- Job: a stripe that fills the slot between two bonnet shells of a toy car built by children, and a plain beam in other models.
- Datum: the axis of the one crosswise pin that holds it, near its rear end.
- The shells stand 10.2 mm apart. Their front ends are 64 mm ahead of the datum, and the stripe must reach them.
- The deck below is 5.1 mm under the datum. A lug behind starts 5.1 mm after it. The lug's tile covers the stripe's rear end from 4.9 mm ahead of the datum, 5.1 mm above it, and keeps the stripe from swinging up.
- The pin has a 5.9 mm shank, a collar 7.4 mm across that sinks 1 mm into each neighbour, and lips that spread to 6.7 mm in the last 1 mm of a hole.
- Other models need such holes every 10 mm along the beam.
- Load: a thumb pushes a pin in with 20 N, also midway between supports 60 mm apart.
- Indoor use; 30,000 a year.

Reaching 64 mm ahead on a 10 mm pitch takes seven holes. With round ends the beam is 69.8 mm long, and at 9.8 mm square it leaves 0.2 mm to each shell.

I mould it in ABS, which is tough and keeps its size. A two-plate mould opens along the holes. The outside drafts 1 degree both ways from the middle plane, and the holes widen from a 6 mm waist. Counterbores of 7.6 x 1 mm on both faces take a collar or the lips, so a pin can enter from either side.

A solid bar would sink at the thick places. Twenty-four pockets between the holes leave a 1.6 mm web, outer walls of about 1.1 mm and 1.8 mm round each hole's waist.

The 20 N push bends the beam with 20 x 60 / 4 = 300 N mm. Through a hole the section modulus is about 45 mm³, so the stress is about 7 MPa, low for ABS.

The model, in CadQuery:

```python
"""Beam 7.

The origin is the middle of the front hole, x runs to the rear and the holes run along z; the brief's datum is the axis of the last hole, at x = 60.
"""

import cadquery as cq

PITCH = 10
BEAM = 9.8  # height and width of a beam
HALF = BEAM / 2
DRAFT = 1
BORE_DRAFT = 0.6
HOLE = 6  # at its waist
RECESS, RECESS_DEEP = 7.6, 1  # counterbore for a pin's collar or lips
RING = 9.6  # wall round a hole
POCKET, POCKET_NECK, POCKET_R, WEB = 7.6, 3.4, 0.4, 1.6  # coring between two holes


def counterbore():
    """From the face z = HALF downward."""
    return (
        cq.Workplane("XY", origin=(0, 0, HALF - RECESS_DEEP))
        .circle(RECESS / 2)
        .extrude(2 * RECESS_DEEP, taper=-DRAFT)
    )


def pin_hole():
    """The upper half of a through hole, with its counterbore."""
    bore = cq.Workplane("XY").circle(HOLE / 2).extrude(HALF + 0.1, taper=-BORE_DRAFT)
    return bore.union(counterbore())


def pocket():
    """The coring on both sides between two holes, from the face z = HALF downward."""
    section = (
        cq.Sketch()
        .push([(0, (POCKET + POCKET_NECK) / 4)])
        .rect(PITCH, (POCKET - POCKET_NECK) / 2)
        .reset()
        .push([(-PITCH / 2, 0), (PITCH / 2, 0)])
        .circle(RING / 2, mode="s")
        .reset()
        .vertices()
        .fillet(POCKET_R)
    )
    top = cq.Plane(origin=(0, 0, HALF + 0.1), xDir=(1, 0, 0), normal=(0, 0, -1))
    core = (
        cq.Workplane(top)
        .placeSketch(section)
        .extrude(HALF + 0.1 - WEB / 2, taper=DRAFT)
    )
    return core.mirror("XZ", union=True)


row = "o" * 7
length = (len(row) - 1) * PITCH

# the upper half, drafted from the middle plane
beam = (
    cq.Workplane("XY", origin=(length / 2, 0, 0))
    .slot2D(length + BEAM, BEAM)
    .extrude(HALF, taper=DRAFT)
)

hole = pin_hole()
for n in range(len(row)):
    beam = beam.cut(hole.translate((n * PITCH, 0, 0)))

cores = pocket()
for n in range(len(row) - 1):
    beam = beam.cut(cores.translate(((n + 0.5) * PITCH, 0, 0)))

result = beam.mirror("XY", union=True)
```
